- Carries an upright servo motor over a slot in a robot arm's deck and lets its belt be tensioned.
- Datum: motor axis at mid-adjustment; z = 0 on the deck; x away from the driven pulley.
- Motor: frame 80, pilot Ø70 × 3 mm, four 6.6 mm holes on Ø90 at 45°; 3.6 kg, 169 mm tall. Its face lies at z = 8.
- Its pulley, Ø49 mm, hangs below the deck.
- Deck slot: 120 mm wide. M6 threads beside it at x = ±34, y = ±71 mm.
- Adjustment: 3 mm each way along x.
- An M4 draw screw comes from a bar at x = 52 mm, 4 mm above the deck.
- Belt pull: 430 N at peak, towards -x.
- Room: x = -53 to 52, y = ±83 mm.
- 200 a year, under a hood.

The motor's face height sets the thickness at 8 mm. In that thickness the plate needs M6 threads for the motor and an M4 thread in its edge for the draw screw, so I choose S235 steel over aluminium.

The outline is 96 × 160 mm. It rests 20 mm on the deck at each side of the slot, and still has 2 mm in front when the motor is fully forward.

Four slots, 6.6 mm wide with 6 mm between their end centres, give the 3 mm of travel each way. They run along the belt, so the motor stays in line while the draw screw pulls it back.

The laser cuts outline and slots. The Ø70 H7 bore is then machined through: it centres the motor and lets it be lifted out with its Ø49 pulley still on. Zinc plating protects it.

The part in OpenSCAD (millimetres):

```openscad
// Lift motor plate.

$fn = 96;

LIP_Y = 71;
MOTOR_PLATE = [96, 160];
MOTOR_PLATE_T = 8;
PLATE_SLOT_X = 34;
TAKE_UP = 6;
PITCH = 0.7;      // M4
TAP_DRILL = 3.3;  // M4
CLEARANCE = 6.6;  // M6
DRILL_POINT = 140;
LEAD_IN = 0.5;

// The standard face of an 80 mm servo motor
PILOT = 70;
CIRCLE = 90;
SCREW = 6;

DRAW_TAP = 4;
DRAW_TAP_DEPTH = 9;

eps = 0.5;

module slot(length, d) {
    hull()
        for (x = [-length / 2, length / 2])
            translate([x, 0]) circle(d = d);
}

module motor_plate_blank() {
    difference() {
        offset(r = 4) square(MOTOR_PLATE - [8, 8], center = true);
        for (x = [-PLATE_SLOT_X, PLATE_SLOT_X], y = [-LIP_Y, LIP_Y])
            translate([x, y]) slot(TAKE_UP, CLEARANCE);
    }
}

// A through bore with a lead-in at the top
module lift_plate_seat() {
    r = PILOT / 2;
    rotate_extrude($fn = 240)
        polygon([
            [0, -eps],
            [r, -eps],
            [r, MOTOR_PLATE_T - LEAD_IN],
            [r + LEAD_IN, MOTOR_PLATE_T],
            [r + LEAD_IN, MOTOR_PLATE_T + eps],
            [0, MOTOR_PLATE_T + eps]
        ]);
}

module lift_plate_taps() {
    for (a = [45 : 90 : 315])
        rotate([0, 0, a])
            translate([CIRCLE / 2, 0, -eps])
                cylinder(d = SCREW, h = MOTOR_PLATE_T + 2 * eps);
}

// A blind tapped hole down from z = 0, ending in the drill's point
module draw_tap() {
    r = DRAW_TAP / 2;
    core = TAP_DRILL / 2;
    drill_depth = DRAW_TAP_DEPTH + 3 * PITCH;
    point = core / tan(DRILL_POINT / 2);
    rotate_extrude()
        polygon([
            [0, eps],
            [0, -drill_depth - point],
            [core, -drill_depth],
            [core, -DRAW_TAP_DEPTH],
            [r, -DRAW_TAP_DEPTH],
            [r, eps]
        ]);
}

difference() {
    linear_extrude(MOTOR_PLATE_T) motor_plate_blank();
    lift_plate_seat();
    lift_plate_taps();
    translate([MOTOR_PLATE[0] / 2, 0, MOTOR_PLATE_T / 2])
        rotate([0, 90, 0]) draw_tap();
}
```
